This is the case of a foot-mounted gear reducer, 4,000 a year. Distances z run back from the motor's mounting face; heights are from the main axis.

- Motor adapter: joint face at z 27, 155 mm spigot reaching z 40, four M8 screws on 230 mm at 12, 3, 6 and 9 o'clock.
- Main-axis bearings: 72 x 17 mm from z 122; 80 x 18 from z 227, held endwise, with 6.4 kN on it running and 7.9 kN at starts.
- Bearings 75 mm below: 47 x 14 from z 125; 52 x 15 from z 211. That shaft enters from the rear with both fitted.
- Gears, cleared by 3 mm: 117.4 mm across at z 93 to 113 on the lower axis; 122 mm at z 150 to 190 on the main axis, its hub 48 mm long, put in before its shaft.
- Base frame 150 mm below; M12 bolts at 90 mm either side, z 103 and 228.
- Oil 27 mm below the axis; fill, level and drain plugs.
- Rear bores closed flush at z 260: an 80 x 10 mm shaft seal on the main axis, a 52 x 7 mm cap below.
- Hooded top cover, 164 x 96 mm, on ten M6 screws; its joint is 52 mm above the axis, so the 122 mm wheel stands 9 mm up into the hood.
- Hoisted with its motor, 57 kg.

The case must hold four bearings in line and still let a 122 mm wheel in. I cast it in one piece in iron, with 8 mm walls, because a joint along the shafts would cut through every bearing bore. Two sand cores meet at an inner wall, which carries the front bearings; the rear wall carries the others. Openings in the inner wall pass oil below and air above.

The large wheel enters through a 128 x 58 mm opening in the top, with 3 mm to spare on each side. The lower rear bore is 52 mm, so the 47 mm front bearing passes through it. The seats are bored together from the rear.

The room is 130 mm wide inside, which leaves 4 mm beside the large wheel. The feet are 15 mm thick under the bolt heads and braced by gussets. Drain and level ports share one side; the filler stands upright on top beside an M8 thread for an eye bolt.

The part in build123d (millimetres):

```python
"""Housing."""

from functools import cache
from math import acos, cos, hypot, radians, sin, tan
from build123d import *

AXIS_HEIGHT = 150
CENTRES = 75  # of both stages; the pinion shaft lies straight below the main axis
SEAT_PLAY, END_PLAY = 0.01, 0.1  # outer rings slide in their bores, H6 in iron and J7 in aluminium; shims set the end play
MESH_2_Z = 170
BEARINGS = {6008: (40, 68, 15), 6204: (20, 47, 14), 6304: (20, 52, 15), 6207: (35, 72, 17), 6208: (40, 80, 18)}  # ISO 15: bore, outside, width
SEATS = {number: outside + SEAT_PLAY for number, (_, outside, _) in BEARINGS.items()}
CLIPS = {20: (19, 1.3, 1.2, 2.6), 35: (33, 1.6, 1.5, 3.9), 40: (37.5, 1.85, 1.75, 4.4),  # DIN 471 and 472: groove, its width, thickness, depth
         52: (55, 2.15, 2, 4.7), 68: (71, 2.65, 2.5, 6.1), 80: (83.5, 2.65, 2.5, 7)}
BORE_LEAD = 1
SHIM = 0.5
EYE_THREAD = 8
PORT_D, PORT_PITCH = 13.16, 1.337  # Rp 1/4
PITCH = {6: 1, 8: 1.25, 12: 1.75, PORT_D: PORT_PITCH}
LAY_BEARING_Z = (125, 211)
OUTPUT_BEARING_Z = (122, 227)
OIL_Y = -27  # the oil covers half or more of the lowest ball of each bearing on the main axis
FLANGE_D = 250
DISH_WALL = 4
TROUGH_Z = 23
FLOOR_Z = 36
SCREW_CIRCLE = 230
SCREW_D = 8
JOINT_Z = TROUGH_Z + DISH_WALL
SPIGOT_Z = FLOOR_Z + DISH_WALL
SPIGOT_D = 155
DIE_DRAFT = 1.5
WALL, FRONT_Z, NOSE_Z = 8, 218, 260
BODY_X, BACK_Y, BELLY_Y, BELLY_R, TOP_Y, COVER_PAD_X = 73, 51.5, -147, 45, 52, 82.5
FOOT_X, FOOT_TOP_Y, FOOT_SEAT_Y, FEET_Z, GUSSETS_Z = 108, -131, -135, [(82, 138), (200, 246)], (130, 208)
FOOT_HOLES, FOOT_HOLE_D, FOOT_SEAT_D = [(x, z) for x in (-90, 90) for z in (103, 228)], 14, 26
NECK_R, FLANGE_R, FLANGE_BACK_Z, EAR_R, SCREW_DEPTH, LEAD_IN = 87, 95, SPIGOT_Z + 3, 8, 19, 2
INNER_WALL_Z, INNER_BOSS_Z = 126, (121, 140)
NOSE_R, LAY_NOSE_R, OUTPUT_SHOULDER_D, LAY_SHOULDER_D = 48, 34, 73, 41
PORTS = [(y, MESH_2_Z) for y in (-131, OIL_Y + (PORT_D - PORT_PITCH) / 2)]  # drain and level
PORT_X, PORT_BOSS_D, PORT_THREAD_DEPTH, PORT_DEPTH = 78, 24, 18, 42
EYE_Y, EYE_Z, EYE_BOSS_D, EYE_DEPTH = 68, 95, 22, 15  # between the centres of mass with and without a motor
FILLER_X = 36
FILLER_Y = 57
FILLER_PAD = (102, 32, 8)
OPENING = (128, 58, 8)  # takes the output wheel: across, along, corner
SAND_DRAFT, SAND_STOCK, SAND_FILLET = 1.2, 2.5, 3
COVER = (164, 96, 9)
END_SCREWS, SIDE_SCREWS = [(x, s) for x in (-73, 73) for s in (-35, 0, 35)], [(x, s) for x in (-25, 25) for s in (-42, 42)]
COVER_SCREWS = END_SCREWS + SIDE_SCREWS
COVER_SCREW_D = 6
COVER_SCREW_DEPTH = 13
LAY_END_Z = LAY_BEARING_Z[1] + BEARINGS[6304][2]
OUTPUT_CLIP_Z = OUTPUT_BEARING_Z[1] + BEARINGS[6208][2]
LAY_BORE_CLIP = (52, LAY_END_Z + END_PLAY + SHIM, 1)
NOSE_CLIP = (80, OUTPUT_CLIP_Z, 1)


def lean(depth, angle=DIE_DRAFT):
    return abs(depth) * tan(radians(angle))


def revolved(points):
    """A solid about z from (r, z) or (r, z, corner radius)."""
    with BuildPart() as part:
        with BuildSketch(Plane.XZ) as section:
            Polygon(*[point[:2] for point in points], align=None)
            for r, z, radius in (point for point in points if len(point) == 3):
                fillet(section.vertices().sort_by_distance((r, z, 0))[0], radius)
        revolve(axis=Axis.Z)
    return part.part


def tube(bore, d, z0, z1):
    return revolved([(bore / 2, z0), (d / 2, z0), (d / 2, z1), (bore / 2, z1)])


def boss(d, tip, root, angle=DIE_DRAFT):
    """A drafted boss or core pin, d across at its tip."""
    return revolved([(0, tip), (d / 2, tip), (d / 2 + lean(root - tip, angle), root), (0, root)])


def tapped(d, depth):
    """A blind thread from z = 0 down, drilled three pitches deeper."""
    core, floor = (d - PITCH[d]) / 2, -depth - 3 * PITCH[d]
    return revolved([(0, 0), (d / 2, 0), (d / 2, -depth), (core, -depth), (core, floor), (0, floor - core / tan(radians(59)))])


def groove_span(clip):
    size, face, way = clip
    return sorted((face, face + way * CLIPS[size][1]))


def groove(clip):
    size, groove_d = clip[0], CLIPS[clip[0]][0]
    return tube(groove_d, size + 1, *groove_span(clip)) if groove_d < size else tube(0, groove_d, *groove_span(clip))


def mouth(d, face, length):
    """A bore's 30 degree lead-in; length is negative towards -z."""
    return revolved([(0, face), (d / 2 + lean(length, 30), face), (d / 2, face + length), (0, face + length)])


def across(z0, z1, y0, y1, half):
    """A block that is drafted both ways from the housing's parting."""
    with BuildPart() as part:
        with BuildSketch(Plane.YZ):
            with Locations(((y0 + y1) / 2, (z0 + z1) / 2)):
                Rectangle(y1 - y0, z1 - z0)
        extrude(amount=half, taper=SAND_DRAFT)
        mirror(about=Plane.YZ)
    return part.part


def rounded(block, radius):
    return block.fillet(radius, [edge for edge in block.edges().filter_by(Axis.Y) if abs(edge.center().X) > 1])


def shell(inset, z0, z1):
    """The round-bellied box, outside or inside."""
    with BuildPart() as part:
        add(across(z0, z1, BELLY_Y + inset, BACK_Y - inset, BODY_X - inset))
        sides = lambda: [edge for edge in part.edges().filter_by(Axis.Z) if abs(edge.center().X) > BODY_X - inset - 1]
        fillet([edge for edge in sides() if edge.center().Y < 0], BELLY_R - inset)
        fillet(ShapeList(sides()).group_by(Axis.Y)[-1], 14 - inset)
        ends = [edge for edge in part.edges() if edge.bounding_box().size.Z < WALL and abs(edge.center().X) > 1]
        fillet(ends, 8 - inset / 2)
    return part.part


def between_faces(sketch, z0, z1):
    """A prism along z whose ends are drafted from the parting."""
    return extrude(Pos(Z=z0) * sketch, amount=z1 - z0, dir=(0, 0, 1), mode=Mode.PRIVATE) & across(z0, z1, -2 * AXIS_HEIGHT, AXIS_HEIGHT, FLANGE_D / 2)


@cache
def housing_outside():
    with BuildSketch() as flange:
        slant = acos((FLANGE_R - EAR_R) / (SCREW_CIRCLE / 2))
        Circle(FLANGE_R)
        with PolarLocations(0, 4):
            Polygon((0, 0), (FLANGE_R * cos(slant), -FLANGE_R * sin(slant)), (FLANGE_R / cos(slant), 0), (FLANGE_R * cos(slant), FLANGE_R * sin(slant)), align=None)
        fillet(flange.vertices().filter_by(lambda v: hypot(v.X, v.Y) > SCREW_CIRCLE / 2), EAR_R)
    with BuildSketch() as nose:
        Circle(NOSE_R)
        with Locations((0, -CENTRES)):
            Circle(LAY_NOSE_R)
        fillet(nose.vertices().filter_by(lambda v: -CENTRES < v.Y < -NOSE_R / 2), 8)
    with BuildSketch() as gusset:
        Polygon((-FOOT_X + 4, FOOT_SEAT_Y - 2), (FOOT_X - 4, FOOT_SEAT_Y - 2), (BODY_X - 4, -50), (4 - BODY_X, -50), align=None)
    pad = rounded(across(MESH_2_Z - COVER[1] / 2 - 2, MESH_2_Z + COVER[1] / 2 + 2, TOP_Y - 21, TOP_Y + SAND_STOCK + 2, COVER_PAD_X), COVER[2])
    feet = [rounded(across(*span, -AXIS_HEIGHT - 2 * SAND_STOCK, FOOT_TOP_Y, FOOT_X), WALL) for span in FEET_Z]
    filler_pad = rounded(across(EYE_Z - FILLER_PAD[1] / 2, EYE_Z + FILLER_PAD[1] / 2, BACK_Y - WALL, FILLER_Y, FILLER_PAD[0] / 2), FILLER_PAD[2])
    with BuildPart() as part:
        add(shell(0, SPIGOT_Z - WALL, FRONT_Z))
        for feature in (*feet, between_faces(nose.sketch, FRONT_Z - WALL, NOSE_Z + SAND_STOCK + 1), filler_pad, EYE_PLANE * boss(EYE_BOSS_D, SAND_STOCK, BACK_Y - EYE_Y, 2)):
            add(feature)
            fillet(part.edges(Select.NEW), SAND_FILLET)
        add([pad, *[between_faces(gusset.sketch, z - 6, z + 6) for z in GUSSETS_Z], between_faces(flange.sketch, JOINT_Z - 2 * SAND_STOCK, FLANGE_BACK_Z),
             revolved([(0, SPIGOT_Z - 4), (NECK_R, SPIGOT_Z - 4), (NECK_R, SPIGOT_Z + 10, 8), (NOSE_R, SPIGOT_Z + 40), (0, SPIGOT_Z + 40)])])
        with Locations(SIDE_PLANE), Locations(PORTS):
            add(boss(PORT_BOSS_D, 0, -PORT_DEPTH, 2))
    return part.part


@cache
def housing_room():
    """The gear room and the cored openings."""
    cored = lambda d, z0, z1: tube(0, d - 2 * SAND_STOCK, z0, z1)
    outer = NOSE_Z + 2 * SAND_STOCK
    opening = across(MESH_2_Z - OPENING[1] / 2, MESH_2_Z + OPENING[1] / 2, TOP_Y - 25, TOP_Y + 25, OPENING[0] / 2)
    with BuildPart() as part:
        add([shell(WALL, SPIGOT_Z, INNER_WALL_Z), shell(WALL, INNER_WALL_Z + WALL - 1, FRONT_Z - WALL)])
        with BuildSketch(Plane.XY.offset(INNER_WALL_Z - WALL)):  # oil passes below the inner wall, air above
            with Locations((0, BELLY_Y + WALL + 12)):
                RectangleRounded(50, 23, 8)
            with Locations((-51, 26), (51, 26)):
                Circle(9)
        extrude(amount=3 * WALL)
        add([Pos(0, y) * tube(0, BEARINGS[number][1] + 2 * WALL + 2, *INNER_BOSS_Z) for y, number in ((0, 6207), (-CENTRES, 6204))], mode=Mode.SUBTRACT)
        add(revolved([(0, SPIGOT_Z), (NECK_R - WALL, SPIGOT_Z), (NECK_R - WALL, SPIGOT_Z + 6, 4), (NOSE_R - WALL, SPIGOT_Z + 36), (0, SPIGOT_Z + 36)]))
        with Locations((0, -SCREW_CIRCLE / 2)):  # keeps the lowest screw out of the oil
            add(boss(18, SPIGOT_Z + 16, SPIGOT_Z - 1, 10), mode=Mode.SUBTRACT)
        with Locations(TOP_PLANE), Locations(SIDE_SCREWS):  # keeps the cover's screws out of the oil
            add(boss(13, -COVER_SCREW_DEPTH - 9, 0), mode=Mode.SUBTRACT)
        add([cored(SPIGOT_D, JOINT_Z - WALL, SPIGOT_Z + 3), cored(SEATS[6207], INNER_BOSS_Z[0], outer), cored(SEATS[6208], OUTPUT_BEARING_Z[1] + SAND_STOCK, outer)])
        with Locations((0, -CENTRES)):
            add([cored(LAY_SHOULDER_D, *INNER_BOSS_Z), cored(SEATS[6304], MESH_2_Z, outer)])
        add(rounded(opening, OPENING[2]))
    return part.part


TOP_PLANE = Plane((0, TOP_Y, MESH_2_Z), x_dir=(1, 0, 0), z_dir=(0, 1, 0))
SIDE_PLANE = Plane.YZ.offset(PORT_X)
EYE_PLANE, FILLER_PLANE = (Plane((x, y, EYE_Z), x_dir=(0, 0, 1), z_dir=(0, 1, 0)) for x, y in ((0, EYE_Y), (FILLER_X, FILLER_Y)))

with BuildPart() as part:
    add(housing_outside())
    add(housing_room(), mode=Mode.SUBTRACT)
    with Locations((0, -AXIS_HEIGHT, JOINT_Z)):  # sole, motor side and nose
        Box(2 * FLANGE_D, 2 * FLANGE_D, NOSE_Z - JOINT_Z, align=(Align.CENTER, Align.MIN, Align.MIN), mode=Mode.INTERSECT)
    with Locations(TOP_PLANE):
        Box(FLANGE_D, COVER[1] + 2 * WALL, WALL, align=(Align.CENTER, Align.CENTER, Align.MIN), mode=Mode.SUBTRACT)
    add([tube(0, SPIGOT_D, JOINT_Z, SPIGOT_Z + 2) + mouth(SPIGOT_D, JOINT_Z, LEAD_IN),
         tube(0, SEATS[6207], *INNER_BOSS_Z), tube(0, OUTPUT_SHOULDER_D, MESH_2_Z + OPENING[1] / 2, NOSE_Z),
         tube(0, SEATS[6208], OUTPUT_BEARING_Z[1], NOSE_Z) + mouth(SEATS[6208], NOSE_Z, -BORE_LEAD), groove(NOSE_CLIP)], mode=Mode.SUBTRACT)
    with Locations((0, -CENTRES)):
        add([tube(0, LAY_SHOULDER_D, *INNER_BOSS_Z), tube(0, SEATS[6204], LAY_BEARING_Z[0], MESH_2_Z),
             tube(0, SEATS[6304], MESH_2_Z, NOSE_Z) + mouth(SEATS[6304], NOSE_Z, -BORE_LEAD), groove(LAY_BORE_CLIP)], mode=Mode.SUBTRACT)
    with Locations(SIDE_PLANE), Locations(PORTS):
        add([tapped(PORT_D, PORT_THREAD_DEPTH), tube(0, PORT_D - PORT_PITCH, -PORT_DEPTH, 0)], mode=Mode.SUBTRACT)
    add([FILLER_PLANE * tapped(PORT_D, PORT_THREAD_DEPTH), EYE_PLANE * (tapped(EYE_THREAD, EYE_DEPTH) + tube(0, FOOT_SEAT_D, 0, WALL))], mode=Mode.SUBTRACT)
    with Locations(Plane.YX.offset(-JOINT_Z)), PolarLocations(SCREW_CIRCLE / 2, 4):
        add(tapped(SCREW_D, SCREW_DEPTH), mode=Mode.SUBTRACT)
    with Locations(TOP_PLANE), Locations(COVER_SCREWS):
        add(tapped(COVER_SCREW_D, COVER_SCREW_DEPTH), mode=Mode.SUBTRACT)
    with Locations([Plane((x, FOOT_SEAT_Y, z), z_dir=(0, 1, 0)) for x, z in FOOT_HOLES]):
        add([tube(0, FOOT_HOLE_D, -AXIS_HEIGHT - FOOT_SEAT_Y, 0), tube(0, FOOT_SEAT_D, 0, WALL)], mode=Mode.SUBTRACT)

result = part.part
```
